We need a cap that holds a bearing on the end of a 40 mm shaft. It is used at three places in a robot arm, so 180 a year.

Measure from the outer face of the bearing's inner ring. The shaft stops 1 mm below that face and has an M12 thread in its centre. The ring may be touched only up to 47 mm diameter. Around it, a part that turns relative to the shaft stands 4 mm proud; its bore is 62 mm at one place and 73 at another, and the third has no such lip. The cap must not rub on it, but should shield the bearing, which also has seals of its own, from falling dust.

One M12 socket screw clamps the cap; allow 25 kN. Nothing limits the cap outward except good sense.

It is a round part with one clamped face, so I turn it from S235 bar and paint the outside.

A 47 mm nose bears on the inner ring and nothing else. The corner of the ring's bore is rounded by about 1.1 mm, so its face begins at 42.2 mm. Between there and the nose's edge there are π/4 x (47² - 42.2²) = 336 mm², so 25 kN gives 74 MPa, which mild steel takes easily. The screw also bends the cap across the bore: its head presses at a mean radius of 7.9 mm and the ring bears at 22.3 mm, which makes 25 kN x (22.3 - 7.9) / π = 115 N m across the middle. Without the rim's overhang the section there is 47 - 13.5 = 33.5 mm wide and 12 mm high. At 215 MPa, the yield point of S235 bar this thick, it carries 33.5 x 12² / 4 x 215 = 259 N m. So the cap holds twice over, though the edge of its hole may yield a little when the screw is first tightened. Since the shaft ends 1 mm short, the screw always pulls on the ring and never bottoms on the shaft.

The nose is 6 mm high. That carries the rim 2 mm clear of the 4 mm lip, so one cap serves all three places. The rim is 70 mm across. It covers the 62 mm bore, and all but a 1.5 mm ring of the 73 mm one. At the third place, without a lip, it stands 6 mm off the bearing and shields it little; there the bearing's own seals must keep the dust out. Total height is 12 mm, with a 13.5 mm hole for the screw and a 1 mm chamfer on the outer edge.

The model, in CadQuery:

```python
"""End cap."""

import cadquery as cq

METRIC = {3: (5.5, 3, 2.5, 0.5, 3.4), 4: (7, 4, 3, 0.7, 4.5), 5: (8.5, 5, 4, 0.8, 5.5), 6: (10, 6, 5, 1, 6.6), 8: (13, 8, 6, 1.25, 9),
          10: (16, 10, 8, 1.5, 11), 12: (18, 12, 10, 1.75, 13.5), 16: (24, 16, 14, 2, 17.5)}
LEAD_IN = 1
END_CAP = (70, 12)
END_CAP_NOSE = (47, 6)


def clear(thread):
    """Radius of the clearance hole for a screw."""
    return METRIC[thread][4] / 2


nose, rim, high = END_CAP_NOSE[0] / 2, END_CAP[0] / 2, END_CAP[1]
cap = (  # the nose is as wide as the bearing's inner ring may be touched
    cq.Workplane("XZ")
    .polyline([(clear(12), 0), (nose, 0), (nose, END_CAP_NOSE[1]), (rim, END_CAP_NOSE[1]), (rim, high - LEAD_IN), (rim - LEAD_IN, high), (clear(12), high)])
    .close()
    .revolve(360, (0, 0, 0), (0, 1, 0))
)

result = cap
```
